Two of these pins join the halves of a ladder hinge's hollow disc and also limit the swing of a ratchet plate that lies on it. The halves are 3 mm steel with 4.1 mm holes, one of them lengthened to 4.5 mm, and their inner faces must stay 4 mm apart. The plate is 2 mm thick, turns 0.4 mm above one outer face, and has curved slots 6.2 mm wide for the pins to stand in; a cover lies 2.8 mm above that same face. A spring pushes the plate against the pins with less than 10 N, and 600,000 pins are required each year.

One pin can do all three jobs: space the halves, hold them and stop the plate. A collar 6 mm in diameter and 4 mm long sets the distance, so riveting cannot squeeze the hollow disc. The tails go through the holes, swell to 4.1 mm as they are set and are closed over outside.

The head works as the stop. At 6 mm across it has 0.2 mm of play in the slot. At 2 mm high it overlaps 1.6 mm of the plate's thickness and stays 0.8 mm below the cover. Its sides are straight and its top nearly flat, since a domed head would meet the slot's edge on a slope.

The forces are small, so soft C10C serves. It is cold headed, zinc plated and riveted over.

The part in CadQuery (millimetres):

```python
"""Stop pin."""

import cadquery as cq

FIT = 0.1
DISC_SHEET = 3
DISC_FACE = 5
PIN_D = 6
PIN_TAIL = 4
STOP_HEAD = (PIN_D, 2)
d = PIN_TAIL + FIT
grip = 2 * DISC_FACE
head = STOP_HEAD
collar = 2 * (DISC_FACE - DISC_SHEET)
crown = 0.2

top_head = (
    cq.Workplane("XY", origin=(0, 0, grip / 2))
    .circle(head[0] / 2)
    .extrude(head[1])
    .faces(">Z")
    .edges()
    .fillet(crown * head[1])
)

pin = (
    cq.Workplane("XY")
    .cylinder(grip, d / 2)
    .union(cq.Workplane("XY").cylinder(collar, PIN_D / 2))
    .union(top_head)
    .union(top_head.mirror("XY"))
)

result = pin
```
